The thigh of a toy's walking leg is a bell crank made as two halves that meet about a middle plane, z = 0, and this half carries whatever joins them. From its hip hinge (a 4.3 mm pin at the origin), the knee is at (23, 0) mm on a 4.4 mm post, and a drive rod with an eye 7.8 mm wide, bored 3.8 mm, works it at (-9.6, -15.8); the hip's bosses stand 4.82 mm from the middle plane, the hip's cheeks 7.4 and the knee's cheeks 5.0. If the foot is held, the rod pulls with 29 N or twists the thigh about the leg's upright axis with 1 N m; 300,000 are needed a year, to be put together without screws.

The twist decides the shape: two thin plates alone would rack when the rod pushes sideways. This half therefore carries a 7.6 mm hub across the whole gap and a solid web from the hub toward the tail.

The plate is 1.5 mm thick, from z = 3.2 to 4.7, which leaves 0.12 mm beside the hip's boss and 0.3 mm at the knee. At the tail it steps out to an ear from 4 to 6.2 mm, so the rod's eye has 0.1 mm each side. The tail's 3.6 mm pin is moulded on and ends in the other half. The twist loads it hardest: 1 N m between ears about 10 mm apart puts some 100 N on each end, which needs a test.

Two more pegs, one on a spacer and one on the web, clock the other half; the hip's and knee's cheeks then keep the pair shut. A raised panel stiffens the arm between hip and knee.

It is moulded in ABS and draws straight along z.

The model, in CadQuery:

```python
"""Thigh half A."""

import math
import cadquery as cq

DRAFT = 1.0
PIN_DRAFT = 0.6
PLAY = 0.2  # on the diameter of a running fit
SLIP = 0.1  # on a fit that stands still
SNUG = 0.04  # a locating peg is this much larger than its socket; the hip's and knee's cheeks keep the halves shut
THIGH, TAIL_AT = 23, (-9.6, -15.8)
THIGH_SIDE = [(-2, 3.9, 3.9), (4, 3.9, 4), (11, 7.2, 7), (18, 5.6, 10), (27.2, 3.4, 4), (27.2, -4.2, 4), (13, -2.8, 20), (0.3, -4.4, 3),
              (-5.7, -10.4, 5), (-6.6, -19.2, 3.2), (-13.5, -19.2, 3.2), (-11.2, -7.2, 8)]
GAP, THIGH_HALF, THIGH_PANEL, KNEE_D = 3.2, 4.7, 6.5, 4.4
TAIL_PIN, TAIL_EAR, WEB_PEG_AT, WEB_PEG = 3.6, (4, 6.2), (-6.9, -7.8), 3  # an ear's inner and outer face
HIP_PIN = (3.4, 4.3, 5.2, 1.4, 3.7)  # neck, shank and barb, head, slot, length of the prongs


def outline(corners, z):
    """A closed wire at height z round the corners (x, y) or (x, y, radius)."""
    spots = [complex(*c[:2]) for c in corners]
    if sum((a.conjugate() * b).imag for a, b in zip(spots, spots[1:] + spots[:1])) < 0:
        corners, spots = corners[::-1], spots[::-1]
    wire = cq.Workplane("XY", origin=(0, 0, z))
    for k, here in enumerate(spots):
        before, after = spots[k - 1] - here, spots[(k + 1) % len(spots)] - here
        turn = after / before
        half = abs(math.atan2(turn.imag, turn.real)) / 2
        radius = corners[k][2] if len(corners[k]) > 2 else 0
        reach, a, b = radius / math.tan(half), before / abs(before), after / abs(after)
        start, end = here + a * reach, here + b * reach
        wire = wire.lineTo(start.real, start.imag) if k else wire.moveTo(start.real, start.imag)
        if radius:
            middle = here + (a + b) / abs(a + b) * radius * (1 / math.sin(half) - 1)
            wire = wire.threePointArc((middle.real, middle.imag), (end.real, end.imag))
    return wire.close()


def inset(corners, by):
    """The same outline, moved inward."""
    spots = [complex(*c[:2]) for c in corners]
    inward = 1j if sum((a.conjugate() * b).imag for a, b in zip(spots, spots[1:] + spots[:1])) > 0 else -1j
    moved = []
    for k, here in enumerate(spots):
        a, b = here - spots[k - 1], spots[(k + 1) % len(spots)] - here
        a, b = a / abs(a), b / abs(b)
        spot = here + inward * by * (a + b) / (1 + (a.conjugate() * b).real)
        convex = (b / a / inward).real > 0
        moved.append((spot.real, spot.imag, *(max(r - by if convex else r + by, 0.4) for r in corners[k][2:])))
    return moved


def block(corners, z0, z1, draft=0.0):
    """An outline raised from z0 to z1; it narrows on the way by the draft."""
    foot = outline(corners, z0)
    if not draft:
        return foot.extrude(z1 - z0)
    top = outline(inset(corners, abs(z1 - z0) * math.tan(math.radians(draft))), z1)
    return cq.Workplane(obj=cq.Solid.makeLoft([foot.val(), top.val()], True))


def post(at, d, z0, z1, draft=0.0):
    """A round post or core pin, d across at z0; it narrows toward z1 by the draft."""
    if not draft:
        return cq.Workplane("XY", origin=(*at, z0)).circle(d / 2).extrude(z1 - z0)
    height = abs(z1 - z0)
    tip = d / 2 - height * math.tan(math.radians(draft))
    return cq.Workplane(obj=cq.Solid.makeCone(d / 2, tip, height, cq.Vector(*at, z0), cq.Vector(0, 0, z1 - z0)))


def peg(at, d, z0, z1):
    """A peg with a lead-in at its tip z1."""
    tip = z1 - math.copysign(0.35, z1 - z0)
    return post(at, d, z0, tip).union(post(at, d, tip, z1, 35))


def rod_room():
    """Between the ears of the thigh's tail."""
    return block([(-2, -14.2), (-16, -9), (-16, -21), (-2, -21)], GAP, TAIL_EAR[0])


def thigh_half():
    """A bell crank: the rod rocks its tail, and its arm lifts the knee. A web from the hub to the ears takes the twist that swings the hip."""
    spacer, (inner, outer) = (10, 1.6), TAIL_EAR
    panel = block([(5.5, -2.6, 0.8), (16.5, -2.3, 1), (16.5, 4.9, 1), (11, 6.2, 5), (5.5, 3.6, 1)], THIGH_HALF, THIGH_PANEL, 20)
    ear = block(THIGH_SIDE, THIGH_HALF, outer).intersect(block([(4, -8.5), (-14, 3.5), (-16, -22), (4, -22)], THIGH_HALF, outer, 40))
    roof = block([(4.5, 2.6), (11, 5.4, 5.5), (15, 4.6), (15.3, 6.1), (11, 7, 6.8), (4.2, 3.9)], GAP, 0, DRAFT)
    web = block([(-0.5, -3.4), (-3.4, -0.9), (-10.2, -8.3, 1.8), (-7, -11.1, 1.8)], GAP, -GAP, PIN_DRAFT)
    return (
        block(THIGH_SIDE, GAP, THIGH_HALF)
        .union(panel)
        .union(ear)
        .cut(rod_room())
        .union(roof)
        .union(post(spacer, 4.2, GAP, 0, DRAFT))
        .union(post((0, 0), 7.6, GAP, -GAP, PIN_DRAFT))
        .union(web)
        .union(peg(spacer, 2.2 + SNUG, 0, -2.6))
        .union(peg(WEB_PEG_AT, WEB_PEG - SLIP, -GAP, -outer))
        .cut(post(WEB_PEG_AT, 2.4, outer, GAP, DRAFT))
        .union(post(TAIL_AT, TAIL_PIN + 0.08, inner, -inner, PIN_DRAFT))
        .union(peg(TAIL_AT, TAIL_PIN - 0.2 + SNUG, -inner, -outer - 0.35))
        .cut(post((0, 0), HIP_PIN[1] + PLAY, -8, 8))
        .cut(post((THIGH, 0), KNEE_D + PLAY, 0, 8))
        .cut(post(spacer, 2.2, THIGH_PANEL, GAP + 0.8, DRAFT))
    )


result = thigh_half()
```
